Thirty thousand a year of the moving plate in a spring-applied brake. Springs push it on a friction disc; a ring magnet pulls it back.

Datum: the magnet's pole face. The inner pole runs from 19.4 to 29 mm across, the outer from 40 to 52. Six springs, 3.8 mm across, press with 96 N in all, on a 46 mm circle at 38 and 112 degrees and every 120 from there. On the same circle stand three guide sleeves, 4.15 across, at 60, 180 and 300 degrees, and three screw heads, 4.5 across and 2.5 high, at 15, 135 and 255.

The friction lining covers 32 to 41 mm across on the far side and puts 0.53 N m on the plate. An 18 mm shaft passes through. A hub, 24 mm across, begins 3.1 mm from the pole face and must never be touched. The housing bore is 52.1. Travel is 0.1 mm new, 0.2 mm worn.

With 0.1 mm of travel, flatness matters most, and the plate must carry flux from one pole to the other. I stamp it from low-carbon DC01 and grind both faces. Five micrometres of nickel keep rust off.

It is 2.4 mm thick. Where flux leaves the inner pole, at 14.5 mm radius, that gives 2π x 14.5 x 2.4 = 219 mm² of steel. With the linings worn, the plate's far face reaches 2.6 mm from the poles, still 0.5 mm short of the hub.

The outside is 51 mm and the bore 19.4 mm, level with the inner pole's edge and 0.7 mm clear of the shaft all round. Closed holes for the sleeves would leave less than 0.4 mm at the rim, so they are notches open to the outside, 4.25 mm wide. The sleeves then take the torque with about 23 N between them. Three wider notches, 5.5 mm, clear the screw heads and let a driver through. The springs press on the flat plate between the notches.

The model, in build123d:

```python
"""Armature. Z = 0 is its face toward the magnet, 0.1 mm from the pole face when new and braking; Z points away from the magnet."""

from math import cos, hypot, radians, sin
from build123d import *

BRAKE_D = 52
BRAKE_ID = 19.4
BRAKE_CIRCLE = 46
FIX_TURN = 15
SLEEVE_TURN = 60
PLATE_D = 51
ARMATURE_THICK = 2.4
SLEEVE_D = 4.15
SLEEVE_PLAY = 0.1
HEAD_NOTCH = 5.5


def polar(r, angle):
    return r * cos(radians(angle)), r * sin(radians(angle))


def turned(point, angle):
    (x, y), (c, s) = point[:2], polar(1, angle)
    return (x * c - y * s, x * s + y * c, *point[2:])


def outline(points, z=0):
    """A polygon through (x, y) or (x, y, corner radius), anticlockwise, at height z."""
    with BuildSketch(Plane.XY.offset(z)) as sketch:
        Polygon(*[p[:2] for p in points], align=None)
        for radius in sorted({p[2] for p in points if len(p) > 2 and p[2]}):
            spots = [p[:2] for p in points if len(p) > 2 and p[2] == radius]
            fillet([v for v in sketch.vertices() if any(hypot(v.X - x, v.Y - y) < 1e-4 for x, y in spots)], radius)
    return sketch.sketch


def notch(wide, turn, at=BRAKE_CIRCLE / 2):
    """A notch that runs out through a plate's rim; its round inner end is centred on the radius at."""
    r, rim = wide / 2, BRAKE_D / 2 + 1.5
    return [turned(p, turn) for p in [(at - r, -r, r - 0.05), (rim, -r, 0), (rim, r, 0), (at - r, r, r - 0.05)]]


def three_notches(wide, first):
    return [notch(wide, first + 120 * k) for k in range(3)]


ARMATURE_NOTCHES = three_notches(SLEEVE_D + SLEEVE_PLAY, SLEEVE_TURN) + three_notches(HEAD_NOTCH, FIX_TURN)
inside = BRAKE_ID
notches = ARMATURE_NOTCHES
thick = ARMATURE_THICK

with BuildPart() as plate:
    with BuildSketch():
        Circle(PLATE_D / 2)
        Circle(inside / 2, mode=Mode.SUBTRACT)
        for points in notches:
            add(outline(points), mode=Mode.SUBTRACT)
    extrude(amount=thick)

result = plate.part
```
